A stainless oil tank, 270 kg when full, rests on two feet welded under its floor, and the more loaded one carries 1,500 N. We make 120 feet a year. The datum is the front fixing. Frame members 75 mm wide cross underneath, all level, centred at 0, 257.5, 720.5 and 970.5 mm; the first and last have M8 threads at their centres. The tank reaches from 135.5 to 925.5 mm, and its floor must not rub on the frame when the cart rolls over joints in the concrete. Bolts go in from above, beyond the ends of the tank.

The tank spreads the 1,500 N over its 790 mm. The longest gap between frame members is 388 mm, and the share of load over it is about 740 N. As a beam on its own, a flat bar of 50 × 6 mm sees 740 × 388 / 8 / 300 = 120 MPa there, under 60% of the yield of stainless 304, and the tank's floor helps.

I run one bar under the whole tank, 1,014.5 mm long, so it rests on all four members and ends 22 mm beyond each bolt. Its thickness holds the tank's floor 6 mm off the frame. Using the tank's own steel lets it be TIG welded and passivated with the tank.

The 10 mm holes leave 1 mm all round an M8 bolt, for errors between two weldments nearly a metre long. Sawing and drilling are all the bar needs.

CAD program (OpenSCAD, mm):

```openscad
// Tank foot. The front fixing, the brief's datum, is at Y = 39.5; the underside is at Z = 0.

$fn = 96;

CLEAR_8 = 10;
T = 2;
BASE = 280;
BED = BASE + 75;
COOLER_Y = [1010, 1600];
TANK_AT = [390, 570, BED + 6];
FOOT_BOLTS = [T + 37.5, COOLER_Y[0]];

eps = 0.01;
thickness = TANK_AT.z - BED;

difference() {
    translate([-25, FOOT_BOLTS[0] - 22, 0])
        cube([50, FOOT_BOLTS[1] - FOOT_BOLTS[0] + 44, thickness]);

    for (y = FOOT_BOLTS)
        translate([0, y, -eps])
            cylinder(d = CLEAR_8, h = thickness + 2 * eps);
}
```
